Inside a telescoping boom, a round tube of 36 mm slides in an anodised aluminium box tube whose inside is 44 mm wide and 58 mm high; this piece guides the round tube's rear end and keeps it from turning. The round tube's axis lies 6 mm above the box's middle, and its underside has two 6.1 mm holes, 7 and 17 mm from its rear end. An actuator of 29 mm fills its 30 mm bore. Run out with the payload, the rear end presses upward with 2,000 N and is twisted by 18 N m, at 12 mm/s and with grease. Screw tips may stand 1 mm above the box's floor along its centre line. A year takes 120.

It slides on anodised aluminium under load, so I choose acetal and mill it from block, which suits 120 a year.

The block is 43.7 by 57.7 mm, 0.3 mm less than the box each way, and its rectangular shape is what stops the turning. Its top face bears the 2,000 N. With 3 mm corners and 24 mm of length that is about 905 mm², or 2.2 MPa.

The bore is 36.1 mm and sits 6 mm above the middle. That leaves 16.8 mm of material below it, or 15.4 mm above the groove for the screw tips, and the fixing goes there: two 6 mm holes take grooved pins that reach up into the tube's own holes. The pins can end flush with the tube's inner wall, clear of the actuator.

A shallow groove along the underside, 1.35 mm deep, passes over the screw tips.

CAD program (build123d, mm):

```python
"""Boom piston. z runs forward from the round tube's rear end and y upward; the box's middle is at y = -14, the tube's axis at y = -8."""

from build123d import *

BOOM_W = 50
BOOM_H = 64
BOOM_WALL = 3
BOOM_MID = -14
BOOM_UNDER = BOOM_MID - BOOM_H / 2
TUBE_D = 36
TUBE_Z = -8
PISTON_L = 24
PISTON_DOWELS = (7, 17)
PISTON_PLAY = 0.3
LEAD_IN = 0.5
Y = Vector(0, 1, 0)
Z = Vector(0, 0, 1)
ADD, CUT = Mode.ADD, Mode.SUBTRACT


def level(points, z):
    return [(x, y, z) for x, y in points]


def outline(corners):
    """A sketch through corners (x, y) or (x, y, radius)."""
    with BuildSketch() as sketch:
        with BuildLine():
            Polyline(*[c[:2] for c in corners], close=True)
        make_face()
        for x, y, radius in (c for c in corners if len(c) > 2 and c[2]):
            fillet(sketch.vertices().sort_by_distance((x, y, 0))[0], radius)
    return sketch.sketch


def pad(corners, start, end, plane=Plane.XY, mode=ADD):
    """Extrudes an outline between two heights above a plane."""
    extrude(plane.offset(start) * outline(corners), end - start, dir=plane.z_dir, mode=mode)


def oblong(x0, x1, y0, y1, r=0):
    return [(x0, y0, r), (x1, y0, r), (x1, y1, r), (x0, y1, r)]


def centred(w, h, r=0, at=(0, 0)):
    return oblong(at[0] - w / 2, at[0] + w / 2, at[1] - h / 2, at[1] + h / 2, r)


def bosses(points, way, d, length, mode=ADD):
    with Locations(*[Plane(origin=p, z_dir=way).location for p in points]):
        Cylinder(d / 2, length, align=(Align.CENTER, Align.CENTER, Align.MIN), mode=mode)


def holes(points, way, d, depth):
    bosses(points, way, d, depth, CUT)


def through(points, d, thickness):
    holes(level(points, 0), Z, d, thickness)


def lead_ins(points, way, d):
    with Locations(*[Plane(origin=p, z_dir=way).location for p in points]):
        Cone(d / 2 + LEAD_IN, d / 2, LEAD_IN, align=(Align.CENTER, Align.CENTER, Align.MIN), mode=CUT)


def seat(point, way, d, depth):
    """A bore with its lead-in."""
    holes([point], way, d, depth)
    lead_ins([point], way, d)


with BuildPart() as piston:
    pad(centred(BOOM_W - 2 * BOOM_WALL - PISTON_PLAY, BOOM_H - 2 * BOOM_WALL - PISTON_PLAY, 3, (0, BOOM_MID)), 0, PISTON_L)
    through([(0, BOOM_UNDER + BOOM_WALL + 1.5 - 8)], 16, PISTON_L)  # passes the screw tips on the box's floor
    seat((0, TUBE_Z, PISTON_L), -Z, TUBE_D + 0.1, PISTON_L)
    holes([(0, BOOM_UNDER, z) for z in PISTON_DOWELS], Y, 6, 26)

result = piston.part
```
